We need the spacer that holds a perforated outer disc at its distance from a track sprocket. Measure from the sprocket's middle plane, outward along its axis. The sprocket's outer face is at 6.35 mm and the disc's inner face at 63 mm. Both sit on a 60 mm hub that runs through your part.

Six M10 screws on an 84 mm circle pass through the disc, your part and the sprocket into the hub's flange. Each pulls about 27 kN. The disc transmits no drive torque, so clamping is the whole load.

The track's guide lugs sweep past at a radius of 104 mm, between 17 and 32 mm out. Expect mud, water and stones. Every kilogram counts on this vehicle. We build 80 a year.

The clamp force sets the section: 6 x 27 = 162 kN in pure compression. A ring of 106 mm outside and 60.3 mm bore surrounds the screw circle, with 5.5 mm of metal outside the 11 mm screw holes. It is 56.65 mm long, the distance between the two faces.

Six 16 mm holes between the screws save about 0.18 kg. They leave roughly 4,190 mm² at the weakest section, so the stress is 39 MPa. Aluminium 6061-T6 carries that easily and brings the drum to about 0.64 kg; steel would weigh nearly three times as much.

It is turned from hollow bar, so little metal is cut from the middle, then drilled and powder coated. Both end faces and the bore are masked, and keep only the conversion coat that goes under the powder. Powder on the faces would creep under the clamp force and slacken the screws, and a coat of 0.08 mm in the bore would take half its clearance. The bore clears the hub by 0.3 mm on diameter. Its sprocket end has a 1 mm chamfer, the other edges 0.5 mm.

CAD program (FreeCAD, mm):

```python
"""Sprocket drum."""

import math
import FreeCAD as App
import Part
from FreeCAD import Vector

PLATE_13 = 12.7
CLEAR = {3: 3.4, 4: 4.5, 5: 5.5, 6: 6.6, 8: 9, 10: 11, 12: 13.5, 16: 17}
DISC_IN = 63
HUB_D = 60
HUB_BOLTS = 6
HUB_BOLT_R = 42
SPROCKET_DRUM = [(HUB_D + 0.3, PLATE_13 / 2, 1), (106, PLATE_13 / 2), (106, DISC_IN), (HUB_D + 0.3, DISC_IN)]
DRUM_HOLE = 16  # between the bolts


def polar(r, degrees):
    return r * math.cos(math.radians(degrees)), r * math.sin(math.radians(degrees))


def circle_of(r, count, start=0):
    return [polar(r, start + 360 * k / count) for k in range(count)]


def broken(profile, edge=0.5):
    """The points of a turned profile in the XZ plane, with a lead-in chamfer on each outside corner."""
    points, out = [Vector(p[0] / 2, 0, p[1]) for p in profile], []
    sense = sum(a.cross(b).y for a, b in zip(points, points[1:] + points[:1]))
    for k, p in enumerate(points):
        before, after = (points[k - 1] - p).normalize(), (points[(k + 1) % len(points)] - p).normalize()
        size = profile[k][2] if len(profile[k]) > 2 else edge
        out += [p + before * size, p + after * size] if size and p.x and after.cross(before).y * sense > 0 else [p]
    return out


def half_section(profile, edge=0.5):
    points = broken(profile, edge)
    return Part.Face(Part.makePolygon(points + points[:1]))


def turn(profile, edge=0.5):
    return half_section(profile, edge).revolve(Vector(0, 0, 0), Vector(0, 0, 1), 360)


def rod(d, low, high, at=((0, 0),)):
    return [Part.makeCylinder(d / 2, high - low, Vector(x, y, low)) for x, y in at]


drum = turn(SPROCKET_DRUM)
drum = drum.cut(rod(CLEAR[10], 0, DISC_IN, circle_of(HUB_BOLT_R, HUB_BOLTS)))
drum = drum.cut(rod(DRUM_HOLE, 0, DISC_IN, circle_of(HUB_BOLT_R, HUB_BOLTS, 180 / HUB_BOLTS)))

result = drum
Part.show(result)
```
